Tractors of several lengths rest their front axle on a row of pads on the left side of a transfer cart. This part lies between the frame and the pads. Datum: x = 0 on the row's middle, positive towards the cart's centre; y = 0 at the frame's front; z = 0 on the frame's rails.

- Rail: 70 wide, centred at x = 10, y = 50 to 735. Behind it the frame's cross plate goes on at the same height to y = 795, where the beam ends too. M12 threads at x = -8 and 28, y = 135 and 690.
- Low pads, 25 thick, tops at z = 85, centred at y = 408.5, 570 and 722.5. Each has two M6 screws at x = ±30.
- A raised seat stands at y = 162 to 332, its underside at z = 60.
- A 12 mm strip lies against the outer side, its outer face at x = -72. Seven M8 screws, y = 190 to 730 in steps of 90, z = 38.
- Load: 2,000 kg on any one pad.
- 24 a year.

The heights settle the section: 85 mm less a 25 mm pad leaves 60. The strip's outer face at 72, less its 12 mm, puts the beam's side at 60 from the middle, so it is 120 wide. That is a stock flat of S355, sawn to 705 mm.

The rail and the cross plate support the beam along its whole length. The 19.6 kN therefore passes straight down, and strength isn't the question. Holding the row in place is, and four countersunk M12 screws from above do that. Their holes sit 10 mm off the beam's middle, because the rail does. The rear pair of heads lies under the last low pad, so that pad comes off first.

The pad threads are M6, 13 deep in the top. The strip's M8 threads are 16 deep in the side and stop short of the pad screws. Drilling needs two set-ups, top and side.

The model, in build123d:

```python
"""Support beam left. x and y are the brief's; z counts from the floor, so the rails' top is at z = 440."""

import math
from build123d import *

TOP = 440
BAR_R = 3
RAIL_X = 460
SUPPORT_X, SUPPORT_W, SUPPORT_H, SUPPORT_Y = 470, 120, 60, (90, 795)
SUPPORT_TOP = TOP + SUPPORT_H
SUPPORT_BOLT_Y, SUPPORT_BOLT_X = (135, 690), (-18, 18)
LIP_SCREW_Y = range(190, 731, 90)
LIP_SCREW_Z = 478
SEAT_Y = 162
SEAT_L = 170
TAB_T = 10
RIB_Y = (475, 650, 780)
RIB_T = 15
PAD_GAP = 5
PAD_PITCH = 60
LOW_PADS = [(a + PAD_GAP, b - PAD_GAP) for a, b in zip((SEAT_Y + SEAT_L + TAB_T, *(y + RIB_T for y in RIB_Y)), RIB_Y)]
PITCH = {3: 0.5, 4: 0.7, 5: 0.8, 6: 1, 8: 1.25, 10: 1.5, 12: 1.75, 16: 2, 20: 2.5}
CLEARANCE = {3: 3.4, 4: 4.5, 5: 5.5, 6: 6.6, 8: 9, 10: 11, 12: 13.5}
SUNK_HEAD = 2.24
DRILL_POINT = 118
X = Vector(1, 0, 0)
Z = Vector(0, 0, 1)
SIDES = (-1, 1)


def at(x, y, z, out=Z, across=None):
    """A place whose z points out of the work."""
    return Location(Plane((x, y, z), x_dir=across, z_dir=out))


def turned(*points):
    """A solid of revolution about z through (diameter, z) points."""
    return Solid.revolve(Face(Wire.make_polygon([(d / 2, 0, z) for d, z in points])), 360, Axis.Z)


def sunk(m, depth):
    head, d = SUNK_HEAD * m, CLEARANCE[m]
    return turned((0, 0), (head, 0), (d, (d - head) / 2), (d, -depth), (0, -depth))


def tapped(m, depth):
    """A blind thread, with the tap drill's hole and point below it."""
    core, deep = round(m - PITCH[m], 2), depth + math.ceil(2 * PITCH[m])
    return turned((0, 0), (m, 0), (m, -depth), (core, -depth), (core, -deep), (0, -deep - core / 2 / math.tan(math.radians(DRILL_POINT / 2))))


def holes(tool, places):
    add([place * tool for place in places], mode=Mode.SUBTRACT)


side = -1

with BuildPart() as beam:
    with BuildSketch(Plane.XZ.offset(-SUPPORT_Y[0])):
        with Locations((0, TOP + SUPPORT_H / 2)):
            RectangleRounded(SUPPORT_W, SUPPORT_H, BAR_R)
    extrude(amount=SUPPORT_Y[0] - SUPPORT_Y[1])
    holes(sunk(12, SUPPORT_H), [at(side * (RAIL_X - SUPPORT_X) + x, y, SUPPORT_TOP) for x in SUPPORT_BOLT_X for y in SUPPORT_BOLT_Y])
    holes(tapped(6, 13), [at(a * PAD_PITCH / 2, sum(ys) / 2, SUPPORT_TOP) for ys in LOW_PADS for a in SIDES])
    holes(tapped(8, 16), [at(side * SUPPORT_W / 2, y, LIP_SCREW_Z, X * side) for y in LIP_SCREW_Y])

result = beam.part
```
